- Job: the floor on which a drag chain with nine cables and hoses lies, between the rails of a travelling welding carriage.
- Datum: the chain's fixed end pin, on the centre line. The chain runs out from it in +y and covers up to about 2,800 mm.
- Chain: 116 mm wide. Its end bracket takes two M6 screws, 70 apart, at y = 50.
- Cable clamp: 150 wide and 30 deep, with two M6 screws 132 apart at y = -110.
- Side angles: inner faces 124 apart, from y = -70 to 2,930.
- Supports: cross sleepers every 950 mm, 10 mm above the hall's concrete, to which the floor is joined for good.
- Load: about 7 kg/m of chain and cables.
- Indoors, with grinding dust. 30 a year.

The chain needs a smooth strip, and its two end fittings need threads. One 6 mm steel plate, laser-cut, gives both. It is 124 mm wide to fill the space between the angles.

The clamp is wider than that, so the plate widens to 160 mm at its head. The wide part stops at y = -80, 10 mm short of the angles. It ends at y = -140, which leaves 15 mm behind the clamp.

Six millimetres gives an M6 thread six turns, so no nuts are needed underneath, where no spanner reaches. With its own weight the plate carries about 126 N/m. Over 950 mm that is 14 N m, or 19 MPa, with a sag below 3 mm even if each span lay free. The plate is welded to the sleepers and painted with the track.

The part in FreeCAD (millimetres):

```python
"""Trough floor."""

import FreeCAD as App
import Part
from FreeCAD import Vector


def row(pitch, count, y=0, x=0):
    return [(x + (k - (count - 1) / 2) * pitch, y) for k in range(count)]


TROUGH = dict(starts=(-250, 3520), long=3000, half=62, floor=6)  # the cables leave between its two lengths
TRAVEL_CHAIN = dict(pitch=100, bolts=row(70, 2), y=3590)
CLEAT = dict(w=150, t=30, off=110, bolts=row(132, 2))  # cable clamps beyond both ends of that chain


def both_sides(half):
    """The corners of an outline that is symmetric about its y axis."""
    return [*half, *[(-x, y) for x, y in reversed(half)]]


def holes(d, at, dy=0):
    return [Part.makeCylinder(d / 2, TROUGH["floor"] + 2, Vector(x, y + dy, -1)) for x, y in at]


def chain_end_threads():
    """For the travel chain's anchor, whose outer pin lies over the origin, and for the cable clamp beyond it."""
    return [
        *holes(6, TRAVEL_CHAIN["bolts"], TRAVEL_CHAIN["pitch"] / 2),
        *holes(6, CLEAT["bolts"], -CLEAT["off"]),
    ]


def make_trough_floor():
    start, head = TROUGH["starts"][1] - TRAVEL_CHAIN["y"], CLEAT["w"] / 2 + 5
    end = -CLEAT["off"] - CLEAT["t"]
    corners = both_sides([
        (head, end),
        (head, start - 10),
        (TROUGH["half"], start - 10),
        (TROUGH["half"], start + TROUGH["long"]),
    ])
    points = [Vector(x, y, 0) for x, y in corners]
    floor = Part.Face(Part.makePolygon(points + points[:1])).extrude(Vector(0, 0, TROUGH["floor"]))

    # Upright edges at the two outer corners of the head
    rounded = [
        e for e in floor.Edges
        if abs(e.CenterOfMass.y - end) < 0.001 and abs(abs(e.CenterOfMass.x) - head) < 0.001
    ]
    floor = floor.makeFillet(8, rounded)
    return floor.cut(chain_end_threads())


result = make_trough_floor()
Part.show(result)
```
